About 3 L/min of hot PFPE oil must run by its own weight from a trough into a fluid coupling, through the eye of the coupling's spinning shell. Taking heights from the coupling's axis and distances from the headplate behind it, the trough's floor has an 18.3 mm upright hole at 15 mm, its upper face is 72 mm up, and a mounting plate under it ends 60.5 mm up; the eye is 87 mm in diameter in a wall from 39 to 43 mm, and through it passes a 42 mm hub whose wheel starts at 48 mm and turns at another speed than the shell. A fixed bearing clamp below the trough reaches 39 mm up and 9.6 mm out from the headplate, and the yearly need is 800.

The tube has to turn from upright to level and enter a ring-shaped gap between two rotating parts. The gap runs from 21 to 43.5 mm from the axis. An 18 mm tube centred at 32.25 mm leaves 2.25 mm on either side, and its 16 mm bore gives oil that only its own weight drives a wide way.

One bend of 27 mm radius passes between the obstacles, with 2.0 mm to the edge of the eye and 2.2 mm to the bearing clamp. The outlet ends at 44 mm, 1 mm inside the shell's wall, so the oil lands in the coupling, and 4 mm short of the wheel.

At the top, 12.75 mm stays straight, as floor and mounting plate take up 11.5 mm of it. The end stands no higher than the trough's floor, so the trough can drain fully. The tube is 304 stainless with a 1 mm wall, and needs no coating in the oil.

CAD program (FreeCAD, mm):

```python
"""Feed tube."""

import FreeCAD as App
import Part
from FreeCAD import Vector

TROUGH_FLOOR = 62
TROUGH_FLOOR_T = 10
FEED_D = 18
FEED_BEND_R = 27
FEED_Z = 15
FEED_HEIGHT = 32.25
FEED_END = 44
TUBE_WALL = 1

d = FEED_D
start = Vector(0, TROUGH_FLOOR + TROUGH_FLOOR_T, FEED_Z)
bend_start = Vector(0, FEED_HEIGHT + FEED_BEND_R, FEED_Z)
bend_centre = bend_start + Vector(0, 0, FEED_BEND_R)
bend_axis = Vector(-1, 0, 0)


def disc(radius):
    return Part.Face(Part.Wire(Part.makeCircle(radius, start, Vector(0, -1, 0))))


ring = disc(d / 2).cut(disc(d / 2 - TUBE_WALL)).Faces[0]
bend_ring = ring.translated(bend_start - start)
top_ring = bend_ring.rotated(bend_centre, bend_axis, 90)

inlet = ring.extrude(bend_start - start)
bend = bend_ring.revolve(bend_centre, bend_axis, 90)
outlet = top_ring.extrude(Vector(0, 0, FEED_END - bend_centre.z))

tube = inlet.multiFuse([bend, outlet]).removeSplitter()

result = tube
Part.show(result)
```
